A 1.65 kg vacuum capacitor in a 13.56 MHz matching box is held rigidly at its front flange; its rear end needs a support that also feeds it with 4.5 A rms from a coil. The rear flange has an M6 thread at its centre, and an insulating post, 20 mm in diameter with an M5 thread, has its top 42 mm below that centre and its axis 20 mm behind the flange's face, each of them up to 1 mm out of place. The coil's flattened end is clamped on the post by the same M5 screw, and a copper strap that leads up to 32 A onward is clamped at the M6 screw; the box runs in room air, and 200 are made a year.

Support and conductor can be one piece here, because the post insulates it from the floor. It is an angle of 2 mm copper, 30 mm wide, laser cut and folded: one leg lies on the capacitor's flange, the other on the post.

The capacitor is already fixed at its front, so this end must not force it. The hole for the M6 screw is 8 mm and that for the M5 screw 7 mm. Each gives 1 mm of play all round, and the bracket is tightened where it happens to lie.

Half the capacitor's weight, 8 N, acts about 10 mm ahead of the post's edge. In the 30 x 2 mm foot that is 80 / 20 = 4 MPa.

At 13.56 MHz the current keeps to a skin about 17 µm deep, so the silver plating is 20 µm thick. The free corners have a 6 mm radius.

The part in OpenSCAD (millimetres):

```openscad
// End bracket. Carries the capacitor's rear end, and gives along its axis.
// Drawn lying down: the origin is the centre of the flange's face, y points up in the box and z to the rear.

$fn = 96;

PANEL_H = 150;
MID = PANEL_H / 2;
AXIS_Z = 77;
T = 2;  // sheet, and its inside bend radius
WALL_H = 140;
FLOOR_Z = MID - WALL_H / 2;
// roomy holes, so that the capacitor's rear end is bolted without strain
SETTING_5 = 7;
SETTING_6 = 8;
POST_D = 20;
POST_H = 30;
POST_BACK = 20;
POST_Z = FLOOR_Z + POST_H;
STRAP_W = 30;
CORNER = 6;

foot = POST_Z - AXIS_Z + T / 2;
top = POST_BACK + POST_D / 2;
eps = 0.01;

// One side of the sheet, rounded by r about the bend's centre, and all that it encloses.
module bend_side(r, over = 0) {
    y = foot + T / 2 + T;
    z = 2 * T;
    hull() {
        translate([y, z]) circle(r);
        polygon([
            [STRAP_W / 2 + over, z - r],
            [STRAP_W / 2 + over, top + over],
            [y - r, top + over]
        ]);
    }
}

// Sheet folded square, with an inside radius of one thickness.
module folded() {
    rotate([90, 0, 90])
        linear_extrude(STRAP_W, center = true)
            difference() {
                bend_side(2 * T);
                bend_side(T, eps);
            }
}

// What rounding takes off a corner at the origin.
module corner() {
    translate([-CORNER, -CORNER])
        difference() {
            square(CORNER + eps);
            circle(CORNER);
        }
}

// Cuts through the leg on the capacitor's flange, the floor as drawn.
module through_floor() {
    translate([0, 0, -eps])
        linear_extrude(T + 2 * eps) children();
}

// Cuts through the leg on the post, upright as drawn.
module through_upright() {
    translate([0, foot + T / 2 + eps, 0])
        rotate([90, 0, 0])
            linear_extrude(T + 2 * eps) children();
}

difference() {
    folded();

    for (side = [0, 1]) mirror([side, 0, 0]) {
        through_floor() translate([STRAP_W / 2, STRAP_W / 2]) corner();
        through_upright() translate([STRAP_W / 2, top]) corner();
    }

    through_floor() circle(d = SETTING_6);
    through_upright() translate([0, POST_BACK]) circle(d = SETTING_5);
}
```
